- Seals the end of a busway housing round its bundle of bars, to IP54 with the joint cover on.
- Datum: centre of the housing's end face; y across, z up.
- The bundle fills y = ±11.5, z = ±61. Outside the housing its insulated bars spread to 53.3 x 121.5, and the gasket must pass over them in one piece.
- It bears on wall ends from y = ±12.5 to ±16.5 and on floors from z = ±64.5 to ±68, with beds 14 wide beyond. The walls' feet, from z = ±60 to ±64.5, reach out to y = ±39. Sealant grooves near the corners end at y = ±18.5.
- Two plates press on it, with a fixed gap of 2. Their opening is 25 x 127. Above and below it a slit 1 wide separates them, up to z = ±94, with a notch 7 wide for a dowel.
- The 6 mm dowel passes through at z = 79.
- The plates are thin and must not bow.
- 6,000 a year.

Soft closed-cell EPDM foam seals at low pressure, so the plates stay flat. I take it 3 thick; the 2 mm gap squeezes it by a third. It is flat, so a steel-rule die cuts it from self-adhesive sheet.

It is one unbroken ring with a window of 23 x 122. To pass over the spread bars the window's edge must grow from 290 to 350, about a fifth, which foam allows.

The ring's sides reach y = ±16.5 and its top and bottom z = ±67.5, so at least 4 of it lies under the plates all round their opening. At top and bottom it is 42 wide, to cover the ends of the sealant grooves.

A tail 13 wide runs up and down to z = ±94 behind the slit, and backs the 7 mm notch with 3 on each side. One 6 mm hole lets the dowel through.

CAD program (build123d, mm):

```python
"""Mouth gasket. Flat seal on the ends of the housing's walls (webs), their feet and the floors, and on the beds beyond; x = 0 lies on them."""

from build123d import *

HEIGHT = 188
MID = HEIGHT / 2
WEB_H = 129
FOOT_T = 4.5
TOE_Y = 39
WEB_T, FLOOR_T = 4, 3.5  # sized for the short-circuit force
SEAT = MID - WEB_H / 2  # the face on which the webs stand
TROUGH = SEAT - FLOOR_T  # from the housing's upper or lower edge to the floor
BEDDING_T = 1  # resin between the bundle and each wall
CODE_D = 6
CODE_Z = 11
BAR_H = 120
BAR_T = 4
PE_T = 2  # earth bar, of half section
FILM_T = 0.5  # four layers of half-lapped polyester shrink tape with their adhesive, class B
LINER_T = 0.5
LIVE = ["L3", "L2", "L1", "N"]  # from the earth bar outward
STACK_PITCH = BAR_T + 2 * FILM_T
SLEEVE_H = BAR_H + 2 * FILM_T
PACK_T = len(LIVE) * STACK_PITCH
STACK_H = SLEEVE_H + 2 * LINER_T
STACK_Y = (PE_T + PACK_T) / 2 + LINER_T  # the faces of the stack, with its earth bar
WEB_Y = STACK_Y + BEDDING_T
FOOT_W = TOE_Y - WEB_Y
CODE_NOTCH_Z = MID - TROUGH + CODE_Z
GASKET_T, GASKET_R, WINDOW_R = 3, 1, 0.5  # squeezed by a third; foam, so that the flanges don't bow
GASKET_W, GASKET_H = 42, WEB_H + 2 * FLOOR_T - 1  # on the ends of the feet, sealant grooves and floors
TAIL_W = 13  # it backs the dowel's notch too


def gasket_outline():
    with BuildSketch(mode=Mode.PRIVATE) as outline:
        Rectangle(GASKET_W, GASKET_H)
        with GridLocations(2 * (WEB_Y + WEB_T) + FOOT_W, 0, 2, 1):
            Rectangle(FOOT_W, WEB_H - 2 * FOOT_T, mode=Mode.SUBTRACT)
        Rectangle(TAIL_W, HEIGHT)
        fillet(outline.vertices(), GASKET_R)
    return outline.sketch


with BuildPart() as gasket:
    with BuildSketch(Plane.YZ):
        add(gasket_outline())
        RectangleRounded(2 * STACK_Y, STACK_H, WINDOW_R, mode=Mode.SUBTRACT)
        with Locations((0, CODE_NOTCH_Z)):
            Circle(CODE_D / 2, mode=Mode.SUBTRACT)
    extrude(amount=GASKET_T)

result = gasket.part
```
